Two small servo motors in each robot, one at the elbow and one in the forearm, need a belt pulley. I want one part for both, 800 a year.

Each motor has an 8 mm shaft that stands 20 mm out of its mounting face. From 3 mm to the end, the shaft has a flat 3.5 mm from the axis. Round the shaft, the motor has a spigot 2.5 mm high. The belts are HTD, 3 mm pitch, 6 mm wide, with a back 1.2 mm above the teeth. In the elbow the belt starts 6 mm from the mounting face, in the forearm 13 mm.

The elbow's driven pulley has 42 teeth and must turn at two thirds of the motor's speed. The forearm's has 28 and turns at the same speed. Both driven pulleys have their flange on the side of the belt away from the motor. Torque peaks at 0.8 N m and speed at 6,000 rpm, both ways. Pulleys can be fixed on the bench, before the motor goes in.

Both ratios give 28 teeth, so one pulley can serve. In the forearm the belt ends 19 mm out on a 20 mm shaft, which leaves no length beyond it for a boss with a locking screw. On the motor's side, the elbow has only 2 mm between flange and spigot. I put the M3 set screw under the teeth instead. It goes in through a groove, whose neighbouring teeth lose about 0.5 mm each to the 3 mm hole, and bears on the flat. At 6 mm long it ends about 2 mm below the bottom of the grooves, so the belt runs over it. It can't be reached once the belt is on, but fixing on the bench is allowed.

The pulley is then only 8 mm long: a 1 mm flange, the belt, and 0.5 mm of play at each edge. In the forearm it ends 19.5 mm from the motor. The flange faces the motor and stands 2 mm above the teeth, 0.8 mm above the belt's back.

Aluminium keeps the inertia small at 6,000 rpm. The blank is turned, the grooves are milled, and the screw hole is tapped.

CAD program (FreeCAD, mm):

```python
"""Pulley 28T.

The origin is on the axis, at the flange's outer face, and z points away from the motor.
That face lies 4.5 mm from the motor's mounting face in the elbow, and 11.5 mm in the forearm.
"""

import math
import FreeCAD as App
import Part
from FreeCAD import Vector

Z = Vector(0, 0, 1)

# HTD3 belt
pitch, width, cord = 3, 6, 0.38
root, corner, deep = 0.91, 0.3, 1.28
flange, screw = 1, 3
BELT_PLAY, FLANK_ANGLE = 0.5, 7

teeth, bore, rim = 28, 8, 2
chamfer = 0.3

tip_radius = teeth * pitch / math.tau - cord
rim_radius = tip_radius + rim
pulley_width = flange + width + 2 * BELT_PLAY


def mirrored(point):
    return Vector(point.x, -point.y, point.z)


def pulley_teeth():
    """The toothed face, with the first groove on +x and the tips rounded."""
    flank = math.radians(FLANK_ANGLE)
    along = Vector(math.cos(flank), math.sin(flank), 0)
    out = Vector(-math.sin(flank), math.cos(flank), 0)
    centre = Vector(tip_radius - deep + root, 0, 0)

    # The rounding touches the flank and, from inside, the tip circle
    aside = centre.dot(out) + root + corner
    round_centre = along * math.sqrt((tip_radius - corner) ** 2 - aside ** 2) + out * aside
    outward = round_centre * (1 / round_centre.Length)

    flank_start = centre + out * root
    flank_end = round_centre - out * corner
    round_middle = round_centre + (outward - out).normalize() * corner
    tip = outward * tip_radius

    step = math.tau / teeth
    land_middle = Vector(tip_radius * math.cos(step / 2), tip_radius * math.sin(step / 2), 0)
    low = mirrored(tip)
    next_tip = Vector(low.x * math.cos(step) - low.y * math.sin(step),
                      low.x * math.sin(step) + low.y * math.cos(step), 0)

    tooth = [
        Part.Arc(low, mirrored(round_middle), mirrored(flank_end)).toShape(),
        Part.LineSegment(mirrored(flank_end), mirrored(flank_start)).toShape(),
        Part.Arc(mirrored(flank_start), centre - Vector(root, 0, 0), flank_start).toShape(),
        Part.LineSegment(flank_start, flank_end).toShape(),
        Part.Arc(flank_end, round_middle, tip).toShape(),
        Part.Arc(tip, land_middle, next_tip).toShape(),
    ]
    edges = [edge.rotated(Vector(), Z, i * 360 / teeth) for i in range(teeth) for edge in tooth]
    return Part.Face(Part.Wire(edges))


# Toothed length, with the chamfer at its free end
high = pulley_width - flange
toothed = pulley_teeth()
toothed.translate(Vector(0, 0, flange))
toothed = toothed.extrude(Vector(0, 0, high))
end = tip_radius - chamfer
toothed = toothed.common(Part.makeCone(end + high, end, high, Vector(0, 0, flange)))

# Flange
pulley = Part.makeCone(rim_radius - chamfer, rim_radius, chamfer)
pulley = pulley.fuse(Part.makeCylinder(rim_radius, flange - chamfer, Vector(0, 0, chamfer)))
pulley = pulley.fuse(toothed).removeSplitter()

# Bore, chamfered at both ends
r = bore / 2
pulley = pulley.cut(Part.makeCylinder(r, pulley_width + 2, Vector(0, 0, -1)))
pulley = pulley.cut(Part.makeCone(r + chamfer, r, chamfer))
pulley = pulley.cut(Part.makeCone(r, r + chamfer, chamfer, Vector(0, 0, pulley_width - chamfer)))

# The set screw: under the grooves of a motor's pulley, which is locked on the bench
height = (flange + pulley_width) / 2
through = tip_radius - bore / 2 + 1
lock = Part.makeCylinder(screw / 2, through + 0.2, Vector(tip_radius - through, 0, height), Vector(1, 0, 0))
pulley = pulley.cut(lock)

result = pulley
Part.show(result)
```
